This frame carries a lifting deck under a conveyor, in dry dust. 400 a year. Datum: middle of the underside; x across, y along the sides, z up, mm.

It fits between brackets 395 apart: M5 at y −180, 0, 180, z 15. Two shafts with 15 necks are lowered in at y −151 and 113, z 65. Their hubs sit outside, with 27 pilots and M4 screws at ±17.5.

The deck's skirts hang in the sides' planes. Lowest edge, y/z: −187/89, −138/89, −104/52, −88/52, −64/89, −42/89, −21/56, 68/56, 98/89, 130/89, 157/54, 187/54.

Floor, M6: ±155/−167, ±155/97, −56/136, −56/168, −70/136, −70/168, −70/±96, 142/−32, 142/−48. M4 for lead clips: 179.5/108, 158.5/30, 158.5/−100, −161.5/72, −161.5/−118, 177.5/60, 177.5/−70, ±100/−119.5. Pins 5: −30/152, −70/152, reamed with rail and motor bracket once the motor is set.

Front: M4 at x ±99, z 30; leads at ±175, z 32. Right: M5 at y −6, 70, z 46.5; a sensor's lead at y 114, z 21.5. Left: M8 socket at y 155, z 26.

Loads: 600 N down; 980 N between rear shaft and motor.

Everything bolts to a floor or an upright face, so one sheet with four sides bent up does the whole job. At 400 a year, laser cutting and bending needs no die. I use 3 mm S235, powder coated against the hall's air. The hub seats are masked, as 0.06 to 0.1 of powder would leave only 0.04 to nothing of their 0.1 of play a side.

The side walls are 394 over their outer faces, which leaves 1 mm between the brackets. Their top edge stays at least 2 mm clear of the deck's skirt, rising to 86 around both shafts and dropping to 37 where nothing needs holding.

Each hub seat is a 27.2 hole with a 16 wide slot open to the top. The shaft drops in with its arms already on, and the hub's pilot then closes the seat. The rod's pull runs from the hubs through the walls and floor back to the motor, so the floor stays whole there, under a stiffening rail. Its 188 × 172 window lies in the middle, clear of the studs.

The sheet is cut without the two 5 mm pin holes. The motor bracket shifts up to 1 mm either way to be set, and holes cut beforehand would miss each other by as much. Drill and ream floor, rail and bracket together from below once it is tightened. I ask the designers of the rail and the bracket to leave these holes out of their cutting too.

The part in build123d (millimetres):

```python
"""Base."""

import functools
import math
from build123d import *

SHEET = 3
CLEAR = {2: 2.2, 2.5: 2.9, 3: 3.4, 4: 4.5, 5: 5.5, 6: 6.6, 8: 9}
CLINCH = {3: (4.2, 6.3, 1.5), 4: (5.4, 7.9, 2), 5: (6.4, 8.7, 2), 6: (8.7, 11, 4)}  # self-clinching nuts: hole, body, height
WIDTH, BASE_LENGTH = 394, 380
OUTER = WIDTH / 2
INNER = OUTER - SHEET
FRONT = -BASE_LENGTH / 2
WALL_EDGE = [(FRONT, 86), (-139, 86), (-94, 37), (-37, 37), (-21, 53.5), (69, 53.5), (99, 86), (129, 86), (156, 51.5), (-FRONT, 51.5)]
FLANGE_EDGE = [(INNER - 0.5, 45), (158, 45), (150, 25), (113, 25), (107, 42)]  # right half of an end flange
FLOOR_WINDOW = (188, 172)
MOUNT_PITCH, MOUNT_Z, MOUNT_D = 180, 15, 6
TIE_HOLE_Y = -50
WALL_SLOT, WALL_SLOT_Z = (34, 13), 21.5
GROMMET_X, GROMMET_Z, GROMMET_HOLE = 175, 32, 14  # a plug passes beside the other lead
ROLLER_PORT = (155, 26)  # y and z in the left wall; the deck's lead plugs in there, so that the deck lifts off
BLADE_Y = -9
IDLER_MID = 82
TENSION_Y = IDLER_MID / 2
ROLLER_Y = BLADE_Y + TENSION_Y
SHAFT_YS = (-151, 113)
SHAFT_Z = 65
NECK_D = 15  # each end of a shaft carries its arm against a shoulder, and passes the wall
LEVER = 36
LEVER_ANGLE = -97.5
FINGER_D = 10
HUB_D = 44
HUB_SCREW_PITCH = 35
HUB_PILOT = 27
DRIVE_X = -30
POST_X = 155
POST_D = 12
POST_GAP = 0.3
THROW = 4.5
ROD = 41
ROD_ANGLE = 16
MOTOR_STUD_XS = (46, 60)
MOTOR_STUD_Y = 16
RAIL_STUD_Y = 96


def toward(point, length, angle):
    return (point[0] + length * math.cos(math.radians(angle)), point[1] + length * math.sin(math.radians(angle)))


LINK_PINS = [toward((y, SHAFT_Z), LEVER, LEVER_ANGLE) for y in SHAFT_YS]
ROD_END = toward(LINK_PINS[1], ROD, ROD_ANGLE)
CRANK = toward(ROD_END, THROW, ROD_ANGLE)  # at dead centre with the deck down
POSTS = [(side * POST_X, y - (FINGER_D + POST_D) / 2 - POST_GAP) for y, _ in LINK_PINS for side in (1, -1)]
LIFT_FACE_X = DRIVE_X + 20
MOTOR_STUDS = [(LIFT_FACE_X - x, CRANK[0] + side * MOTOR_STUD_Y) for x in MOTOR_STUD_XS for side in (1, -1)]
RAIL_STUDS = [(LIFT_FACE_X - MOTOR_STUD_XS[1], side * RAIL_STUD_Y) for side in (1, -1)]
SENSOR = (32, 12, 6)
SENSING_GAP = 1
TRAY_Z = 36
TRAY_SCREW = (38, 10.5)
UP_Y = -40
UP_FLAG_X = 166
UP_BRACKET_STUD = (17, 8)
UP_BRACKET_X = UP_FLAG_X - SENSING_GAP - SENSOR[2]
UP_STUDS = [(UP_BRACKET_X - UP_BRACKET_STUD[0], UP_Y + side * UP_BRACKET_STUD[1]) for side in (1, -1)]
CONTROLLER_Z = 32.5
SOCKET_HOLE = 8.3
PLATE_SCREW = (99, -2.5)
MOTOR_CLIPS = [(169, 108, 0), (169, 30, 180), (169, -100, 180), (-172, 72, 0), (-172, -118, 0)]  # x, y, and the side of the screw
SENSOR_CLIPS = [(187, 60, 180), (187, -70, 180), (100, -110, -90), (-100, -110, -90)]
CLIP_STUDS = [toward((x, y), d / 2 + 8, turn) for d, clips in ((5, MOTOR_CLIPS), (3, SENSOR_CLIPS)) for x, y, turn in clips]


def outline(points, radius, keep=()):
    """A polygon whose corners are rounded, but for those in keep."""
    with BuildSketch() as sketch:
        area = sum(a[0] * b[1] - b[0] * a[1] for a, b in zip(points, points[1:] + points[:1]))
        Polygon(*(points if area > 0 else points[::-1]), align=None)
        fillet([v for v in sketch.vertices() if all(math.dist((v.X, v.Y), k) > 0.01 for k in keep)], radius)
    return sketch.sketch


def hanging(edge, root, radius):
    """A flange between a shaped edge and the straight line at root."""
    ends = [(edge[-1][0], root), (edge[0][0], root)]
    return outline(edge + ends, radius, ends)


def symmetric(half):
    return half + [(-x, y) for x, y in half[::-1]]


def bend(start, end, flat_a, flat_b, t):
    """A right-angled bend whose outer corner would run from start to end; the two flats leave it along flat_a and flat_b."""
    start, end, a, b = Vector(start), Vector(end), Vector(flat_a), Vector(flat_b)
    with BuildPart() as part:
        plane = Plane(start + (a + b) * 2 * t, x_dir=-a, z_dir=a.cross(b))
        with BuildSketch(plane):
            Circle(2 * t)
            Circle(t, mode=Mode.SUBTRACT)
            Rectangle(2 * t, 2 * t, align=Align.MIN, mode=Mode.INTERSECT)
        extrude(amount=(end - start).length, dir=end - start)
    return part.part


@functools.cache
def make_base():
    flat_x, flat_y, root = OUTER - 2 * SHEET, -FRONT - 2 * SHEET, 2 * SHEET
    with BuildPart() as base:
        with BuildSketch():
            Rectangle(2 * flat_x, 2 * flat_y)
            RectangleRounded(*FLOOR_WINDOW, 10, mode=Mode.SUBTRACT)
            with Locations(*POSTS, *MOTOR_STUDS, *RAIL_STUDS, *UP_STUDS):
                Circle(3, mode=Mode.SUBTRACT)  # clinch studs M6
            with Locations(*CLIP_STUDS):
                Circle(2, mode=Mode.SUBTRACT)  # clinch studs M4
            # no holes for the two bracket pins: they are drilled and reamed with rail and motor bracket, once that is set
        extrude(amount=SHEET)
        for side in (1, -1):
            add(bend((side * OUTER, -flat_y + 1, 0), (side * OUTER, flat_y - 1, 0), (-side, 0, 0), (0, 0, 1), SHEET))
            with BuildSketch(Plane.YZ.offset(side * INNER)):
                add(hanging(WALL_EDGE, root, 5))
                for y in SHAFT_YS:
                    with Locations((y, SHAFT_Z)):  # seat of a hub, open upward for the shaft
                        Circle(HUB_PILOT / 2 + 0.1, mode=Mode.SUBTRACT)
                        Rectangle(NECK_D + 1, HUB_D, align=(Align.CENTER, Align.MIN), mode=Mode.SUBTRACT)
                        with GridLocations(HUB_SCREW_PITCH, 0, 2, 1):
                            Circle(CLEAR[4] / 2, mode=Mode.SUBTRACT)
                    with Locations((y + 1, WALL_SLOT_Z)):
                        SlotOverall(*WALL_SLOT, mode=Mode.SUBTRACT)
                with Locations((0, MOUNT_Z)):
                    with GridLocations(MOUNT_PITCH, 0, 3, 1):
                        Circle(MOUNT_D / 2, mode=Mode.SUBTRACT)
                with Locations((TIE_HOLE_Y, MOUNT_Z)):
                    Circle(CLEAR[4] / 2, mode=Mode.SUBTRACT)
                if side > 0:
                    with Locations(*[(ROLLER_Y + k * TRAY_SCREW[0], TRAY_Z + TRAY_SCREW[1]) for k in (1, -1)]):
                        Circle(CLINCH[5][0] / 2, mode=Mode.SUBTRACT)
                else:
                    with Locations(ROLLER_PORT):
                        Circle(SOCKET_HOLE / 2, mode=Mode.SUBTRACT)
            extrude(amount=side * SHEET)
            add(bend((-flat_x + 1, side * FRONT, 0), (flat_x - 1, side * FRONT, 0), (0, side, 0), (0, 0, 1), SHEET))
            with BuildSketch(Plane.XZ.offset(-side * FRONT)):
                add(hanging(symmetric(FLANGE_EDGE), root, 5))
                with Locations((GROMMET_X, GROMMET_Z), (-GROMMET_X, GROMMET_Z)):
                    Circle(GROMMET_HOLE / 2, mode=Mode.SUBTRACT)
                if side > 0:
                    with Locations(*[(k * PLATE_SCREW[0], CONTROLLER_Z + PLATE_SCREW[1]) for k in (1, -1)]):
                        Circle(CLINCH[4][0] / 2, mode=Mode.SUBTRACT)
            extrude(amount=-side * SHEET)
    return base.part


result = make_base()
```
